Near the edge of a quadcopter's frame, each arm is clamped between two plates by four screws from above. This part receives those screws under the lower plate. Datum: the centre of the screw pattern; x runs outward along the arm.

- Four M3 × 25 screws at x = ±8 and y = ±11.5 mm. Under their heads lie 19 mm of plates and spacers before they reach this part.
- The plate ends at x = 18 mm, where it is 30 mm wide; it widens inward.
- On two of the arms an antenna of 11 mm diameter hangs at x = −19.2, y = 21.2 mm.
- The screws may be tightened to 1,000 N each and are undone whenever an arm is changed. There is no room for a spanner on each.
- Every gram flies.
- Outdoor use, 48 pieces a year.

One block with four threads replaces four loose nuts, so the clamp is undone with a single key from above.

The screws reach 25 − 19 = 6 mm past the plate. The block is therefore 6 mm thick: the thread is used over its full depth, twice the screw's diameter, which suits aluminium that is screwed and unscrewed often. No screw end stands out below.

It is laser-cut from 6061-T6 plate, then drilled and tapped in a jig. At 28 × 34 mm it leaves 4 mm of metal or more outside every thread, stays under the plate and clears the antenna with its 3 mm corner radius.

The middle carries nothing, so a 16 × 12 mm window is cut out with the outline. It saves about 3 g a block and still leaves 4 mm beside the threads.

The model, in FreeCAD:

```python
"""Nut block."""

import FreeCAD as App
import Part
from FreeCAD import Vector

M3 = 3
CLAMP_PITCH = 16
CLAMP_SPAN = 23
BLOCK_LENGTH, BLOCK_WIDTH, BLOCK_THICK, BLOCK_WINDOW, BLOCK_CORNER = 28, 34, 6, (16, 12), 3


def grid(width, depth, x=0, y=0):
    return [(x + i * width / 2, y + j * depth / 2) for j in (-1, 1) for i in (-1, 1)]


def rounded_block(length, width, height, radius):
    box = Part.makeBox(length, width, height, Vector(-length / 2, -width / 2, 0))
    upright = [e for e in box.Edges if e.BoundBox.ZLength > height / 2]
    return box.makeFillet(radius, upright)


CLAMP_SCREWS = grid(CLAMP_PITCH, CLAMP_SPAN)

block = rounded_block(BLOCK_LENGTH, BLOCK_WIDTH, BLOCK_THICK, BLOCK_CORNER)
window = rounded_block(*BLOCK_WINDOW, BLOCK_THICK + 2, BLOCK_CORNER)
window.translate(Vector(0, 0, -1))
holes = [Part.makeCylinder(M3 / 2, BLOCK_THICK + 2, Vector(x, y, -1)) for x, y in CLAMP_SCREWS]

result = block.cut([window] + holes)
Part.show(result)
```
